We need 1,000 a year of the bone between knuckle and middle joint of a prosthetic middle finger, open to sweat and knocks. From the knuckle axis (y toward the palm, z toward the tip), it turns 80° on a 3 mm pin round a fixed fork 10.6 mm wide, whose 6.2 mm wide ears reach z 7.1 and whose shoulder stops it at z −1.5, between y −3.1 and −6.5; the end segment, 8.6 mm wide, hinges on a 3 mm pin at y −2.5, z 37. A 1.5 mm drive link pulls a 2 mm pin at y 7.3, z 6.8 with up to 775 N, another 1.5 mm link runs from y −3.2, z 4.8 to y 1.9, z 40.1, a return spring hooks on at y −3.6, z −2.1, x −7.6, and 50 N push the straight fingertip backward 75 mm from the knuckle.

This is a hollow, rounded shape with a link running through it, so I cast it in A356 by the lost-wax process and only ream the pin holes.

The fingertip load puts 50 × 75 = 3.75 N m on the knuckle. The second link, which keeps the end segment straight, pulls with about 485 N at 3.9 mm from the knuckle and adds 1.9 N m. Two feet at the back of the heel take both on the fork's shoulder. The casting is treated to T6, because its stress is estimated at 175 MPa against a yield of about 185. That must be tested.

- A tunnel 9 mm wide lets the second link cross as the finger bends. A notch 6.6 mm wide clears the fork's ears.
- The drive pin sits in two ears, each 4.15 mm thick: 775 / (2 × 4.15 × 2) = 47 MPa.
- At the middle joint, two lugs 1.3 mm thick leave the end segment 0.4 mm of play. Their outsides are flat, for the heads of the pin.
- A scoop on the palm side opens the way for the end segment.

CAD program (CadQuery, mm):

```python
"""Long first segment."""

import math
import cadquery as cq


def polar(r, angle):
    return r * math.cos(math.radians(angle)), r * math.sin(math.radians(angle))


FINGERS = {"index": (-31, 95.5, -2, 32, 44), "middle": (-10, 98, 0, 37, 44), "ring": (12, 93.5, 2.5, 32, 44), "little": (32.8, 92.5, 5, 26, 30)}
PIVOT_D = 3
LINK_PIN_D = 2
PRESS = 0.02
LEAD_IN = 0.3
HEEL_R, CHEEK_X, NOTCH_X, NOTCH_TOP, RECESS_R, RECESS_TOP = 6.2, 5.4, 3.3, 12.5, 3.4, 4.3
SHOULDER_Z = -1.5  # where the straight finger stands on its fork
HEEL_BEVEL_X, HEEL_BEVEL = 6.5, 25  # the bevel on one edge of the heel, which only the outer fingers need: its distance from the middle, and its slope in degrees
JOINT_Y = -2.5
LUG_R = 3.1
OUTER_LUG = (4.5, 5.8)
TUNNEL_Y, TUNNEL_R = (-4.9, 5.6), 1.4
FLAT_Y, MOUTH_DROP, ARCH, SCOOP, SCOOP_BRIDGE = -6.3, 3.6, 1.2, 14, 2.2  # the flat back, its arched end, and the scoop on the palm's side
CRANK_R, CRANK_OPEN, EAR_R, EAR_X, SLOT_X = 10, 43, 2.4, 5, 0.85
CRANK = polar(CRANK_R, CRANK_OPEN)
FLUTE_W, FLUTE_END, FLUTE_X = 2, 88, 5.8  # the curved flute in each flank, which runs on from the crank pin
PULL_X = 7.6
PULL_SIDES = (1, -1, 1, -1)
PULL_CRANK = polar(4.2, 210)
PEG_COLLAR = 0.3
PEG_NECK = 1
PEG_SEAT = PEG_COLLAR + PEG_NECK / 2


def belt(work, *wheels):
    """An outline drawn anticlockwise round circles (u, v, r); r = 0 is a corner, r < 0 a hollow."""
    wheels = [(*w, 0)[:3] for w in wheels]
    pairs = list(zip(wheels, wheels[1:] + wheels[:1]))
    ways = [math.degrees(math.atan2(b[1] - a[1], b[0] - a[0]) - math.acos((a[2] - b[2]) / math.dist(a[:2], b[:2]))) for a, b in pairs]

    def on(w, way):
        u, v = polar(w[2], way)
        return w[0] + u, w[1] + v

    work = work.moveTo(*on(wheels[0], ways[-1]))
    for k, (a, b) in enumerate(pairs):
        turn = (ways[k] - ways[k - 1]) % 360 - 360 * (a[2] < 0)
        if a[2] and 1e-6 < abs(turn) < 360 - 1e-6:
            work = work.threePointArc(on(a, ways[k - 1] + turn / 2), on(a, ways[k]))
        if k < len(pairs) - 1:
            work = work.lineTo(*on(b, ways[k]))
    return work.close()


def curved_slot(work, r, start, end, width):
    h, middle = width / 2, (start + end) / 2
    tip, turn = math.hypot(r, h), math.degrees(math.atan2(h, r))
    return (
        work.moveTo(*polar(r - h, start))
        .threePointArc(polar(tip, start - turn), polar(r + h, start))
        .threePointArc(polar(r + h, middle), polar(r + h, end))
        .threePointArc(polar(tip, end + turn), polar(r - h, end))
        .threePointArc(polar(r - h, middle), polar(r - h, start))
        .close()
    )


def across(x):
    """The workplane square to the pins, at x."""
    return cq.Workplane("YZ", origin=(x, 0, 0))


def block(x0, x1, y0, y1, z0, z1):
    return cq.Workplane("XY", origin=(x0, y0, z0)).box(x1 - x0, y1 - y0, z1 - z0, centered=False)


def turned(*profile, at=(0, 0, 0), way=1):
    """A solid of revolution from its half section (r, distance along x); way is 1 or -1."""
    plane = cq.Plane(origin=at, xDir=(0, 1, 0), normal=(0, 0, -way))
    return cq.Workplane(plane).polyline(profile).close().revolve(360, (0, 0), (0, 1))


def reamed(at, way, d, depth, lead_in=LEAD_IN):
    """A reamed hole with the drill's point and the countersink."""
    r, sink = d / 2, round(d + 2 * lead_in, 1) / 2
    steps = [(sink, -1), (sink, 0), (r, sink - r)] if lead_in else [(r, -1)]
    return turned((0, -1), *steps, (r, depth), (0, depth + 0.6 * r), at=at, way=way)


def even(rows, count):
    """Rows at even steps, on curves that pass through the given ones and never overshoot them."""
    steps = [math.hypot(b[0] - a[0], max(abs(v - u) for u, v in zip(a[1:4], b[1:4]))) for a, b in zip(rows, rows[1:])]
    rates = [[(v - u) / h for u, v in zip(a, b)] for a, b, h in zip(rows, rows[1:], steps)]
    slopes = [rates[0], *([2 * p * q / (p + q) if p * q > 0 else 0 for p, q in zip(a, b)] for a, b in zip(rates, rates[1:])), rates[-1]]
    out = []
    for i in range(count):
        s, k = i * sum(steps) / (count - 1), 0
        while k < len(steps) - 1 and s > steps[k]:
            s, k = s - steps[k], k + 1
        t, h = s / steps[k], steps[k]
        out.append([(1 + 2 * t) * (1 - t) ** 2 * a + t * (1 - t) ** 2 * h * p + t * t * (3 - 2 * t) * b + t * t * (t - 1) * h * q
                    for a, b, p, q in zip(rows[k], rows[k + 1], slopes[k], slopes[k + 1])])
    return out


def section(z, w, y0, y1, back=2, front=2, count=24, seam=270):
    """A closed outline at height z. back, front: 2 is an ellipse, 4 nearly square."""
    points = []
    for k in range(count):
        c, s = polar(1, seam + 360 * (k + 0.5) / count)
        n = front if s > 0 else back
        r = (abs(c) ** n + abs(s) ** n) ** (-1 / n)
        points.append(cq.Vector(w * r * c, (y0 + y1) / 2 + r * s * (y1 - y0) / 2, z))
    return cq.Wire.assembleEdges([cq.Edge.makeSpline(points, periodic=True, parameters=list(range(count + 1)))])


def limb(rows, count):
    """A smooth solid through rows (z, half width, y0, y1, back, front)."""
    return cq.Workplane(obj=cq.Solid.makeLoft([section(*row) for row in even(rows, count)]))


def first_tunnel(length):
    """The way of the coupling link, open toward the middle joint."""
    half, mouth = OUTER_LUG[0], length - MOUTH_DROP
    tunnel = block(-half, half, *TUNNEL_Y, NOTCH_TOP - 1.5, length).edges("|Z").fillet(TUNNEL_R)
    arch = (
        cq.Workplane("XZ")
        .moveTo(-half, mouth - ARCH)
        .threePointArc((0, mouth), (half, mouth - ARCH))
        .lineTo(half, length)
        .lineTo(-half, length)
        .close()
        .extrude(9)
    )
    scoop = belt(
        cq.Workplane("XZ"),
        (0, max(length - SCOOP, NOTCH_TOP + SCOOP_BRIDGE) + half, half), (half, length), (-half, length),
    ).extrude(-12)
    return tunnel.union(block(-half, half, -9, 12, mouth, length + 5)).union(arch).union(scoop)


def heel_bevel(side):
    """Round the part of the heel that lies in the palm, on the flank without the peg."""
    run, rise = polar(3, HEEL_BEVEL)
    ring = turned((HEEL_R + run, HEEL_BEVEL_X - rise), (HEEL_R + run, HEEL_BEVEL_X + rise), (HEEL_R - run, HEEL_BEVEL_X + rise), way=side)
    return ring.intersect(block(-9, 9, -9, 9, -9, SHOULDER_Z))


length = FINGERS["middle"][3]
side = PULL_SIDES[list(FINGERS).index("middle")]
seat = PULL_X - PEG_SEAT

rows = [(-7, 7.2, -6.9, 9, 3.6, 3.2), (3, 7.3, -6.9, 9, 3.6, 3.2), (0.52 * length, 6.5, -6.8, 8.2, 3.4, 2.8),
        (length - 7, 7, -6.9, 7.8, 3.6, 2.8), (length - 2, 6.2, -6.9, 7.6, 3.8, 2.8), (length + 4, 5.9, -6.9, 7.6, 3.8, 2.8)]
profile = belt(
    across(0),
    (0, 0, HEEL_R), (6.2, 4.4), (11, 7.8), (11, length - 12.5), (5.6, length - 5.6, -4.4), (JOINT_Y, length, LUG_R),
    (FLAT_Y, length - 4.2), (FLAT_Y, SHOULDER_Z - 0.4),
).extrude(9, both=True)
segment = limb(rows, 14).intersect(profile)

# seat of the spring's peg
segment = segment.union(across(side * CHEEK_X).moveTo(*PULL_CRANK).circle(3.6 / 2).extrude(side * (seat - CHEEK_X)))
segment = segment.cut(across(side * seat).moveTo(*PULL_CRANK).circle(4.4 / 2).extrude(side * (9 - seat)))
segment = segment.cut(heel_bevel(-side))

# flats under the heads of the middle pin
flat = belt(across(OUTER_LUG[1]), (JOINT_Y, length, 3), (6, length + 5), (-9, length + 5)).extrude(9 - OUTER_LUG[1])
segment = segment.cut(flat).cut(flat.mirror("YZ"))

segment = segment.cut(block(-NOTCH_X, NOTCH_X, -9, 12, -9, NOTCH_TOP).edges("|Y").fillet(0.6))
segment = segment.cut(belt(across(0), (0, 0, RECESS_R), (-RECESS_R, -9), (12, -9), (12, RECESS_TOP)).extrude(CHEEK_X, both=True))
segment = segment.cut(block(-CHEEK_X, CHEEK_X, -9, 0, -9, SHOULDER_Z))  # the feet that stop it straight

ear = across(SLOT_X).moveTo(*CRANK).circle(EAR_R).extrude(EAR_X - SLOT_X)
segment = segment.union(ear).union(ear.mirror("YZ"))
clearance = belt(across(EAR_X), (*CRANK, 2.2), (12, 2, 2.2), (12, CRANK[1], 2.2)).extrude(9 - EAR_X)
segment = segment.cut(clearance).cut(clearance.mirror("YZ"))
flute = curved_slot(across(FLUTE_X), CRANK_R, CRANK_OPEN, FLUTE_END, FLUTE_W).extrude(9 - FLUTE_X)
segment = segment.cut(flute).cut(flute.mirror("YZ"))
segment = segment.cut(first_tunnel(length))

for hole in (
    reamed((7.2, 0, 0), -1, PIVOT_D - PRESS, 16),
    reamed((-OUTER_LUG[1], JOINT_Y, length), 1, PIVOT_D, 13, 0.2),
    reamed((EAR_X, *CRANK), -1, LINK_PIN_D - PRESS, 11),
    reamed((side * seat, *PULL_CRANK), -side, LINK_PIN_D - PRESS, 1.4, 0),
):
    segment = segment.cut(hole)

result = segment
```
